A charging dock guides its robot home with infrared lamps on a circuit board, 84 × 41 mm. Datum: the middle of the board's upper face; y points to the dock's rear and the beams go toward -y. Two near lamps stand at x ±4.2, y 16 and shine straight ahead. Two wide lamps stand at x ±24, y -9, splayed 25° outward. The robot steers along the line where it sees both near beams, so at 1 m they may overlap only in a narrow band, some 60 mm wide. Stray light between near and wide lamps would confuse it. The board rests on two bosses at x ±15.5, y 0, with pilots for 2.2 mm countersunk screws. Above the board 32 mm is free. Indoors, dry, no load. One per dock, 1,000,000 a year. Please design what shapes the beams.

A narrow overlap needs a sharp edge far from the lamp, so the baffle uses the board's whole depth of 41 mm. It is a tunnel over the two near lamps, with a fin down the middle. At the front, 36.5 mm ahead of the lamps, the fin ends in a cross piece 8.8 mm wide, with its edges at x ±4.4.

For a point of light at x 4.2, a cross piece 6 mm wide would do: past its edge at x 3 the beam stops at atan(1.2 / 36.5) = 1.9°, which makes a band of about 58 mm at 1 m. But a lamp shines from its whole lens. With a 3 mm lens the far side lies at x 5.7. Its light would clear that edge up to atan(2.7 / 36.5) = 4.2° and reach 68 mm past the middle, so the beams would overlap faintly over some 137 mm, not 60. Past x 4.4 the last light leans only atan((5.7 - 4.4) / 36.5) = 2.0° and passes the middle by 30 mm, which makes a band of about 60 mm, and from the middle a third of each lens still shows. The board must carry 3 mm lamps, as a 5 mm lens would widen the band to some 113 mm. The beams first meet 160 mm ahead of the lamps, so over that last stretch the robot must hold its course.

The side walls, at x ±10, stop each near beam atan(4.6 / 36.5) = 7.2° outward, or atan(6.1 / 36.5) = 9.5° from the near side of a 3 mm lens, at x 2.7, well short of the wide beams' 25°. They hardly shade the wide lamps, whose light they stop only from atan(14 / 11.5) = 51° inward. So the wide lamps must be a narrow kind that shines within 15° of its axis: their light then starts 10° outward, beside the near beams. A rear wall and a roof close the tunnel. Walls are 1.2 mm thick and 10 mm high.

Black ABS stops the light, and the shape opens downward and forward, so it moulds without slides. Above each ear the roof's edge, at x 10.2, would overhang a plain side wall by 0.18 mm, and the ear would shut that gap from below and trap the tool. So the wall is filled out over the ear's 6 mm width, to x 10.2 under the roof and 10.3 at the ear; the upper half of the mould then draws clear. Two ears, 1.6 mm thick, reach the bosses; the same screws hold baffle and board.

The part in FreeCAD (millimetres):

```python
"""Beam baffle. A black tunnel over the two near lamps. The cross piece of its middle fin cuts each beam of its 3 mm lamps off about 2 degrees past the middle, and its sides keep the near beams from spreading into the wide ones."""

import math
import FreeCAD as App
import Part
from FreeCAD import Vector

THIN = 1.6
DRAFT = 0.6
TAPER = math.tan(math.radians(DRAFT))
SMALL = 2.2  # thread-forming screws for plastics
CLEAR = {SMALL: 2.5}
SINK_D = 4.4
BEACON = (84, 41)
BEACON_SCREW_X = 15.5
BAFFLE_HALF, BAFFLE_H, BAFFLE_T = 10, 10, 1.2


def polygon(corners, z):
    """Straight from corner to corner, at height z."""
    points = [Vector(x, y, z) for x, y in corners]
    return Part.makePolygon(points + points[:1])


def rect(x0, x1, y0, y1, z):
    return polygon([(x0, y0), (x1, y0), (x1, y1), (x0, y1)], z)


def drafted(lower, upper):
    return Part.makeLoft([lower, upper], True, True)


half, rear, t, h = BAFFLE_HALF, BEACON[1] / 2, BAFFLE_T, BAFFLE_H


def walls(z):
    """The outline of the walls and the middle fin at height z; it has its own size at z = 0 and widens upwards by the draft."""
    g = z * TAPER
    right = [
        (half + g, rear + g),
        (half + g, -rear - g),
        (half - t - g, -rear - g),
        (half - t - g, rear - t - g),
        (t / 2 + g, rear - t - g),
        (t / 2 + g, t - rear + g),
        (4.4 + g, t - rear + g),
        (4.4 + g, -rear - g),
    ]
    return polygon(right + [(-x, y) for x, y in reversed(right)], z)


baffle = drafted(walls(0), walls(h))
roof = Part.makeBox(2 * half + 0.4, 2 * rear + 0.4, t, Vector(-half - 0.2, -rear - 0.2, h))

ear = Part.makeBox(BEACON_SCREW_X + 3 - (half - t / 2), 6, THIN, Vector(half - t / 2, -3, 0))

# above the ears the walls are filled out to the roof's edge, so that the upper half of the mould draws clear
g = (h - THIN) * TAPER
fill = drafted(
    rect(half - t / 2 - g, half + 0.2 + g, -3, 3, THIN),
    rect(half - t / 2, half + 0.2, -3 - g, 3 + g, h),
)

sides = [s.mirror(Vector(0, 0, 0), Vector(1, 0, 0)) for s in (ear, fill)]
baffle = baffle.multiFuse([roof, ear, fill] + sides).removeSplitter()

# countersinks
r = CLEAR[SMALL] / 2
lead = SINK_D / 2 - r
for x in (BEACON_SCREW_X, -BEACON_SCREW_X):
    baffle = baffle.cut(Part.makeCylinder(r, THIN, Vector(x, 0, 0)))
    baffle = baffle.cut(Part.makeCone(r, SINK_D / 2, lead, Vector(x, 0, THIN - lead)))

result = baffle
Part.show(result)
```
